A photoelectric sensor with a threaded barrel, M8 x 1, must be held upright in a slit clamping ring on a robot tool. This part fills the space between them.

What it has to do:
- fit the ring, which has a 14 mm bore, is 5.5 mm high and is closed by a small screw across its slit;
- keep the ring from squeezing the sensor's thread;
- let the sensor be screwed up and down to set its height;
- stay at its height in the ring while the clamp is loose;
- give a flat seat to the sensor's lock nut, 13 mm across flats.

The load is the sensor's weight, about 11 g, and the torque of the lock nut. Forty are made a year.

This is a plain lathe part, turned and tapped in one clamping from 6061 and anodised black.

The body is 13.95 mm in diameter, so it slips into the open ring with 0.05 mm of play and the pinch closes on it at once. A 0.3 mm chamfer leads it in. It is as long as the ring is high, 5.5 mm, so the clamp bears on nearly its full length. The wall over the M8 thread is 3 mm thick and takes the squeeze in place of the sensor's barrel.

A flange of 16 mm diameter and 2.5 mm thickness rests on the ring and holds the height when the clamp is loose. It is wider than the lock nut, which measures 15 mm over its corners. The thread runs right through, 8 mm long, so the sensor can be turned to any height and then locked against the flange.

The model, in build123d:

```python
"""Sensor bush."""

from build123d import *

LEAD = 0.3  # lead-in chamfers
RUN = 0.05  # play of what slides or turns
HOLDER_H = 5.5
RING_BORE = 14
BUSH_FLANGE_D, BUSH_FLANGE_T = 16, 2.5
SENSOR_D = 8


def outline(*corners):
    """A polygon whose corners (x, y, radius) are rounded where they name a radius."""
    with BuildSketch() as sketch:
        Polygon(*[c[:2] for c in corners], align=None)
        for x, y, *radius in corners:
            if radius:
                fillet(sketch.vertices().sort_by_distance((x, y, 0))[0], radius[0])
    return sketch.sketch


def turned(*corners):
    """A half section (radius, z), to be revolved about z."""
    return Plane.XZ * outline(*corners)


r, flange = (RING_BORE - RUN) / 2, BUSH_FLANGE_D / 2
with BuildPart() as bush:
    revolve(turned((0, 0), (r - LEAD, 0), (r, LEAD), (r, HOLDER_H), (flange, HOLDER_H), (flange, HOLDER_H + BUSH_FLANGE_T), (0, HOLDER_H + BUSH_FLANGE_T)))
    Hole(SENSOR_D / 2)

result = bush.part
```
